Please close the open ends of a drilling rig's rear cross beam. The beam is a rectangular steel tube, 120 mm wide and 220 mm high outside, with 10 mm walls and outer corners of 20 mm radius. Datum is the tube's centre at its sawn end.

The closure keeps mud and water out of the tube and takes knocks from tunnel walls. It may stand out by no more than 10 mm from the tube's end, because the beam is already as wide as the machine's body, and nothing may stick out past the tube's sides. Tube and closure are painted together. Each rig has two ends, so 120 a year.

A flat plate on the end of the tube is enough. Fitting it inside would need a closer fit to a rolled corner and would leave a pocket for mud.

I make it 112 × 212 mm, which leaves a ledge of 4 mm all round on the tube's end. A fillet weld sits on that ledge and stays within the tube's outline, so nothing needs grinding. The plate still covers 6 mm of the 10 mm wall. Its corners have 16 mm radius, the tube's 20 less the ledge, so the weld keeps its width round the corner.

The thickness is 6.35 mm, inside the 10 mm allowed and stout enough for knocks. S235 welds easily and carries no load here. Laser-cut blanks this small are tumbled to take off the sharp edge before painting.

The model, in FreeCAD:

```python
"""Tail cap."""

import FreeCAD as App
import Part
from FreeCAD import Vector

T6 = 6.35

plate = Part.makeBox(112, T6, 212, Vector(-56, -T6, -106))
corners = [e for e in plate.Edges if abs(e.Length - T6) < 1e-6]

result = plate.makeFillet(16, corners)
Part.show(result)
```
